Base plate of a dog buckle's moving half. Axes: x along the collar toward the housing, y across, z toward the neck.

The plate lies at z = 2.75 to 4.75. The housing's mouth is at x = 13.4, 27 mm wide outside and 24 inside, with a channel from z = 2.5 to 5 that is free to x = 39; it must guide the plate against tilting. Two rivets with 4.5 mm ends sit at x = 8.5, y = ±5.5. A leash ring, 25 mm wide inside and of 4 mm wire, turns on its bar at x = −3.6, z = 6.85. Its sides must pass the plate and stop just past square. Webbing of 15 mm, in two layers of 3.04 mm together, loops at 3 mm inside radius round x = −16.6, z = 11.7.

Loads: 400 N steady, from ring or strap; 1,960 N strap pull in test. Outdoors; 40,000 a year.

One plate takes ring, strap and latch, so no joint lies between the leash and the nearer strap. The strap pulls 8 mm off its plane: 400 × 8 / (20.6 × 2²/6) = 233 MPa at the neck. Annealed steel would bend, so it is 2 mm hard-rolled 301, made in a progressive die.

The tongue is 23.5 mm wide and reaches 25 mm into the housing. That length takes the tilt, and the tongue has no window to weaken it. Its end is chamfered on both faces to find the channel. Behind it, 27 mm wide shoulders stop on the housing's rim.

At the ring the plate narrows to 20.6 mm, which passes between the ring's sides. At x = −1.4 it widens to 27 mm again, and these edges stop the ring.

The eye rises by 39 degrees on an 8 mm radius to reach the strap. Its slot is 16 × 3.8 mm. At 1,960 N the neck yields at its skin; a pull test must show that it holds.

CAD program (CadQuery, mm):

```python
"""Buckle insert. x and y are as in the brief; z = 0 is the plate's face away from the neck, at the brief's z = 2.75."""

import math

import cadquery as cq

PLATE = 2
WEB_W = 15
BAR, SLOT_W, SLOT_L, SLOT_R = 5.2, WEB_W + 1, 3.8, 1.2
PLAY = 0.25
CASE_T = 1.5
CASE_W = 27
MOUTH = 13.4
EYE_NECK, EYE_W, EYE_ANGLE, EYE_BEND_R, EYE_FLARE, EYE_CORNER = 20.6, 24, 39, 8, 2.8, 4
INSERT_BEND_X = -3.6
INSERT_SPAN = 9.5
TIP_R = 0.3
TONGUE_X = 38.5
BODY_HALF = 13.5
STOP_X = -1.4
LEAD_ANGLE = 30
LEAD_IN = 0.8
PIVOT_X = 8.5
PIVOT_Y = 5.5
TENON = 4.5


def both_sides(half):
    """The corners (x, y, radius) of an outline that is symmetric about x."""
    return half + [(x, -y, r) for x, y, r in reversed(half)]


def outline(corners):
    """A flat plate from its corners (x, y, radius)."""
    plate = cq.Workplane("XY").polyline([c[:2] for c in corners]).close().extrude(PLATE)
    for x, y, r in corners:
        if r:
            plate = plate.edges(cq.selectors.NearestToPointSelector((x, y, PLATE / 2))).fillet(r)
    return plate


def eye_side(span):
    return [(0, EYE_NECK / 2, 0), (0.8, EYE_NECK / 2, 2), (EYE_FLARE, EYE_W / 2, 3), (span + BAR / 2, EYE_W / 2, EYE_CORNER)]


def eye_opening(span):
    return (
        cq.Workplane("XY", origin=(span - BAR / 2 - SLOT_L / 2, 0, 0))
        .rect(SLOT_L, SLOT_W)
        .extrude(PLATE)
        .edges("|Z")
        .fillet(SLOT_R)
    )


def strap_eye(span):
    """The angled eye for the strap, from the start of its bend; span reaches the middle of its bar."""
    bend_z = PLATE + EYE_BEND_R
    bend = (
        cq.Workplane("YZ")
        .moveTo(0, PLATE / 2)
        .rect(EYE_NECK, PLATE)
        .revolve(EYE_ANGLE, (0, bend_z, 0), (-1, bend_z, 0))
    )
    eye = (
        outline(both_sides(eye_side(span)))
        .cut(eye_opening(span))
        .rotate((0, 0, bend_z), (0, -1, bend_z), EYE_ANGLE)
    )
    return bend.union(eye)


def lead_in(x):
    """The wedges that chamfer both faces at the front end of a plate."""
    run = LEAD_IN / math.tan(math.radians(LEAD_ANGLE))
    return (
        cq.Workplane("XZ")
        .polyline([(x, PLATE - LEAD_IN), (x, PLATE), (x - run, PLATE)]).close()
        .polyline([(x, LEAD_IN), (x, 0), (x - run, 0)]).close()
        .extrude(CASE_W / 2, both=True)
    )


SLIDE_HALF = CASE_W / 2 - CASE_T - PLAY
INSERT_SIDE = [(STOP_X, EYE_NECK / 2, 1.5), (STOP_X, BODY_HALF, TIP_R),  # the leash ring stops here
               (MOUTH, BODY_HALF, TIP_R), (MOUTH, SLIDE_HALF, 0.2), (TONGUE_X, SLIDE_HALF, 5)]  # this shoulder stops on the case
PIVOTS = [(PIVOT_X, -PIVOT_Y), (PIVOT_X, PIVOT_Y)]
RIVET_HOLE = TENON + 0.1

insert = (  # all but the eye
    outline(both_sides([(INSERT_BEND_X, EYE_NECK / 2, 0)] + INSERT_SIDE))
    .cut(cq.Workplane("XY").pushPoints(PIVOTS).circle(RIVET_HOLE / 2).extrude(PLATE))
    .cut(lead_in(TONGUE_X))
)
eye = strap_eye(INSERT_SPAN).rotate((0, 0, 0), (0, 0, 1), 180).translate((INSERT_BEND_X, 0, 0))

result = insert.union(eye)
```
